A mobile robot's obstacle scanner must look out level, 195 mm above the floor. This part carries it behind the nose. Positions are from the robot's centre toward the nose, and across; heights are from the floor.

- Scanner: 150 g, base 52 mm square, centred at 399 mm. Its beam is 35 mm above its base. Four M3 threads underneath, 40 mm across by 28 mm, centred at 395 mm.
- Support: the back of an upright steel plate at 425.5 mm, with two M4 threads at ±18 mm, 112 mm high.
- A camera cable comes through that plate 17 mm to the robot's left, 144 mm high, and must not chafe. The plate's hole for it is 30 mm wide, centred 19 mm to the left and 150 mm high.
- Screw heads on the plate leave ±37 mm free.
- Vibration from driving; indoor use.
- 500 a year.

The beam height fixes the seat: 195 − 35 = 160 mm. The fixing screws are at 112 mm, so the simplest shape is a shelf with a leg hanging down from its front edge.

I cut it from 2 mm S235 sheet by laser and bend it once. The shelf runs back from the plate to 373 mm, just under the whole base. A width of 56 mm gives the scanner 2 mm each side and stays well within the ±37 mm between the screw heads. The leg ends at 102 mm, 10 mm below its screws.

The camera cable meets the leg, so there is a 12 mm hole there for a rubber grommet. The grommet's front flange, 16 mm across, stands in the plate's 30 mm hole, so the leg still lies flat on the plate. A notch would have needed less threading but would leave a sheet edge against the cable. Tumbling takes off the burrs before zinc plating.

The part in FreeCAD (millimetres):

```python
"""Scanner bracket."""

import FreeCAD as App
import Part
from FreeCAD import Vector

SIDES = (-1, 1)  # left and right, also rear and front
UP = (0, 0, 1)
WINDOW_Z = 150
SCANNER_X = 399
SCANNER_Z = 160
SCANNER_BASE = 52
BRACKET_X = 428
BRACKET_T = 2.5
CAMERA_LEAD = (17, -6)
CLEARANCE_HOLE = {3: 3.4, 4: 4.5, 5: 5.5, 6: 6.6, 8: 9, 10: 11}


def bores(points, z, d, depth, along):
    """Holes that start at points in the plane z, or at points in space where z is None."""
    along = Vector(*along)
    starts = [Vector(*p) if z is None else Vector(*p, z) for p in points]
    return [Part.makeCylinder(d / 2, depth + 0.6, p - along * 0.1, along) for p in starts]


def clear(points, z, size, depth, along):
    return bores(points, z, CLEARANCE_HOLE[size], depth, along)


def grid(a, b, centre=(0, 0)):
    return [(centre[0] + i * a / 2, centre[1] + j * b / 2) for i in SIDES for j in SIDES]


def pair(x, y):
    return [(x, -y), (x, y)]


def bent_strip(points, thickness, x):
    """The section of sheet with one square bend, from its middle line; the inside radius is one thickness."""
    start, knee, end = (Vector(x, *p) for p in points)
    u, v = ((p - knee).normalize() * (thickness / 2) for p in (start, end))
    centre = knee + (u + v) * 3
    corner = (u + v).normalize()
    inside = [knee + u * 3 + v, centre - corner * thickness, knee + u + v * 3]
    outside = [knee - u + v * 3, centre - corner * (2 * thickness), knee + u * 3 - v]
    return Part.Face(Part.Wire([
        Part.makeLine(start + v, inside[0]),
        Part.Arc(*inside).toShape(),
        Part.makeLine(inside[2], end + u),
        Part.makeLine(end + u, end - u),
        Part.makeLine(end - u, outside[0]),
        Part.Arc(*outside).toShape(),
        Part.makeLine(outside[2], start - v),
        Part.makeLine(start - v, start + v),
    ]))


STRIP_T = 2
BRACKET_BACK = BRACKET_X - BRACKET_T
SCANNER_SPOTS = pair(0, 18)
SCANNER_FIX_Z = 112
SCANNER_W = SCANNER_BASE + 4
SCANNER_LINE = [(SCANNER_X - SCANNER_BASE / 2, SCANNER_Z - STRIP_T / 2), (BRACKET_BACK - STRIP_T / 2, SCANNER_Z - STRIP_T / 2), (BRACKET_BACK - STRIP_T / 2, SCANNER_FIX_Z - 10)]
SCANNER_SCREWS = (40, 28)
SCANNER_SHELF_HOLES = clear(grid(*SCANNER_SCREWS, (0, SCANNER_X - 4)), SCANNER_Z - STRIP_T, 3, STRIP_T, UP)
SCANNER_LEG_HOLES = clear([(y, BRACKET_BACK - STRIP_T, SCANNER_FIX_Z) for _, y in SCANNER_SPOTS], None, 4, STRIP_T, (0, 1, 0))
SCANNER_WAY = bores([(-CAMERA_LEAD[0], BRACKET_BACK - STRIP_T, WINDOW_Z + CAMERA_LEAD[1])], None, 12, STRIP_T, (0, 1, 0))  # for the obstacle camera's cable
holes = SCANNER_SHELF_HOLES + SCANNER_LEG_HOLES + SCANNER_WAY

part = bent_strip(SCANNER_LINE, STRIP_T, -SCANNER_W / 2).extrude(Vector(SCANNER_W, 0, 0))
result = part.cut(holes)
Part.show(result)
```
